A valve cabinet on a hand-guided lifting tool is open underneath, over 124 mm of width and from its back panel to 117 mm forward; this part closes it and carries a 300 g air filter. Take the panel's front face, the cabinet's middle and the cover's underside as datums. The panel's lower edge is 26 mm up, and it has M4 nuts 65 mm each side, 38 mm up; the cover has M4 nuts 75 mm each side, 130 mm forward. The filter stands 10 mm to the right and 48 mm forward, with its 48 mm bowl hanging through and M4 threads 26 mm right and 22 mm back, and 26 mm left and 22 mm forward, of its centre. Two hoses need grommets for 16 mm holes, 48 mm each side, 105 mm forward. The cover ends 158 mm forward. Yearly: 60.

The nuts lie in two planes, upright in the panel and level in the cover, so an L with one fold reaches both. The load is light and the tool is moved by hand, so I use 1.9 mm 5052 aluminium sheet, laser-cut and folded, which also needs no paint indoors.

The floor is 170 mm wide and laps 23 mm past the opening on each side, enough for the cover's nuts. It reaches 143 mm forward, 13 mm beyond those nuts and short of the cover's front.

The rear flange stands 48 mm high overall. It bridges the gap below the panel, and its top 20 mm lie flat on the panel. It holds the floor and filter while the cover is off.

A 50 mm hole passes the bowl with 1 mm all round. All screw holes are 4.5 mm. The grommets' holes are 16 mm, and the front corners are rounded to 5 mm.

CAD program (build123d, mm):

```python
"""Cabinet floor. The front is toward -y, and the panel's front face is at y = 8.32. z = 0 is the floor's underside, 1.9 mm below the cover's; CABINET_Z and the 1244 in FLOOR_FIX are heights above the ground."""

import math
from build123d import *

T2 = 1.9
T3 = 3.04
STEM_Y = 32
STEM_W = 41.275
STEM_FRONT = STEM_Y - STEM_W / 2
CABINET_Z = 1206
FLOOR_W, FLOOR_FRONT, FLOOR_SCREWS, FLOOR_FIX = 170, -135, (150, -122), (130, 1244)
FILTER_AT, FILTER_SCREWS, BOX_HOSE = (10, -40), (52, 44), (48, -97)


def bend(flat, a, b, t, angle=90):
    """Folds the sheet whose underside is the plane flat at its edge a to b, with an inner radius of t; gives the underside of the flange, x from a to b and y away from the bend."""
    start, end = flat.from_local_coords(a), flat.from_local_coords(b)
    edge = Plane(start, x_dir=end - start, z_dir=flat.z_dir)
    axis = Axis(start + flat.z_dir * (2 * t if angle > 0 else -t), edge.x_dir * math.copysign(1, angle))
    revolve(Face(Wire.make_polygon([start, end, end + flat.z_dir * t, start + flat.z_dir * t])), axis, abs(angle))
    turned = lambda v: v.rotate(Axis((0, 0, 0), axis.direction), abs(angle))
    return Plane(axis.position + turned(start - axis.position), x_dir=edge.x_dir, z_dir=turned(flat.z_dir))


def span(u0, u1, v0, v1, mode=Mode.ADD):
    """A rectangle between its limits."""
    with Locations(((u0 + u1) / 2, (v0 + v1) / 2)):
        Rectangle(abs(u1 - u0), abs(v1 - v0), mode=mode)


def cut_holes(d, spots):
    with Locations(*[spot[:2] for spot in spots]):
        Circle(d / 2, mode=Mode.SUBTRACT)


def filter_screws(z):
    return [(FILTER_AT[0] + side * FILTER_SCREWS[0] / 2, FILTER_AT[1] + side * FILTER_SCREWS[1] / 2, z) for side in (1, -1)]


half, rear = FLOOR_W / 2, STEM_FRONT - T3 - 2 * T2
with BuildPart() as p:
    with BuildSketch() as plate:
        span(-half, half, FLOOR_FRONT, rear)
        fillet(plate.vertices().group_by(Axis.Y)[0], 5)
        cut_holes(50, [FILTER_AT])
        cut_holes(4.5, filter_screws(0) + [(side * FLOOR_SCREWS[0] / 2, FLOOR_SCREWS[1]) for side in (1, -1)])
        cut_holes(16, [(side * BOX_HOSE[0], BOX_HOSE[1]) for side in (1, -1)])
    extrude(amount=T2)
    rise = FLOOR_FIX[1] - CABINET_Z - T2
    with BuildSketch(bend(Plane.XY, (-half, rear), (half, rear), T2)):
        span(0, FLOOR_W, 0, rise + 8)
        cut_holes(4.5, [(half + side * FLOOR_FIX[0] / 2, rise) for side in (1, -1)])
    extrude(amount=T2)

result = p.part
```
